A guide tube is screwed into a motor's front face to an exact depth, and this piece must lock it there and hold it square while pulls of up to 2,000 N act on the tube. From the face it bears on, a flat 37.3 mm across, the tube carries an M28 x 1 thread up to 6.2 mm, a groove to 8.2 mm, and then a plain 29 mm outside. It must pass through a 38.1 mm hole in the customer's bracket, be tightened with a hand spanner while the tube is held still, look clean on the outside of a machine, and be made 5,000 times a year.

This is a locknut with a guiding skirt, turned in 6061-T6 and anodised black, which suits a visible piece.

Six millimetres of M28 x 1 thread jam it against the flat. At 15 N m it clamps with about 15,000 / (0.2 × 28) = 2.7 kN, above the 2,000 N pull, so the joint stays closed.

Thread clearance alone would let the tube tilt. The skirt therefore runs on to 12.4 mm from the flat, with a 29.05 mm bore that fits the tube's plain outside over almost 4 mm beyond the groove.

The ring is 37 mm across, so it passes the bracket's hole and still bears fully on the flat. It narrows through a short cone to a 33 mm skirt. Two opposite notches, 4 mm wide and 1.5 mm deep, take the spanner. They stop 1 mm short of the bearing face, which stays whole.

CAD program (CadQuery, mm):

```python
"""Lock collar. z = 0 bears on the motor's flat; the skirt fits the tube and holds it square to that face."""

import cadquery as cq

LEAD_IN = 0.4
MOUTH = 0.2  # how far the countersink of an inside thread passes its major diameter
THREAD_D = 28
COLLAR_D, COLLAR_RING_L, COLLAR_CONE_L = 37, 5.3, 2.5
SKIRT_D, COLLAR_L, SKIRT_EDGE_R, SKIRT_ROOT_R = 33, 12.4, 0.6, 0.8
SKIRT_BORE, COLLAR_THREAD_L = 29.05, 6  # the skirt pilots the tube
COLLAR_NOTCH_W, COLLAR_NOTCH_FLOOR, COLLAR_NOTCH_END = 4, 17, 1

ring, skirt, bore = COLLAR_D / 2, SKIRT_D / 2, SKIRT_BORE / 2
skirt_root = COLLAR_RING_L + COLLAR_CONE_L

collar = (
    cq.Workplane("XZ")
    .polyline([
        (THREAD_D / 2, MOUTH), (THREAD_D / 2 + MOUTH, 0), (ring, 0), (ring, COLLAR_RING_L),
        (skirt, skirt_root), (skirt, COLLAR_L), (bore + LEAD_IN, COLLAR_L),
        (bore, COLLAR_L - LEAD_IN), (bore, COLLAR_THREAD_L), (THREAD_D / 2, COLLAR_THREAD_L),
    ])
    .close()
    .revolve(360, (0, 0, 0), (0, 1, 0))
)
collar = (
    collar.edges("%CIRCLE")
    .filter(lambda e: abs(e.Center().z - skirt_root) < 0.01)
    .fillet(SKIRT_ROOT_R)
)
collar = (
    collar.edges("%CIRCLE")
    .filter(lambda e: abs(e.Center().z - COLLAR_L) < 0.01 and abs(e.radius() - skirt) < 0.01)
    .fillet(SKIRT_EDGE_R)
)

notch = (
    cq.Workplane("YZ", origin=(COLLAR_NOTCH_FLOOR, 0, COLLAR_L))
    .slot2D(2 * (COLLAR_L - COLLAR_NOTCH_END), COLLAR_NOTCH_W, 90)
    .extrude(COLLAR_NOTCH_W)
)

result = collar.cut(notch).cut(notch.mirror("YZ"))
```
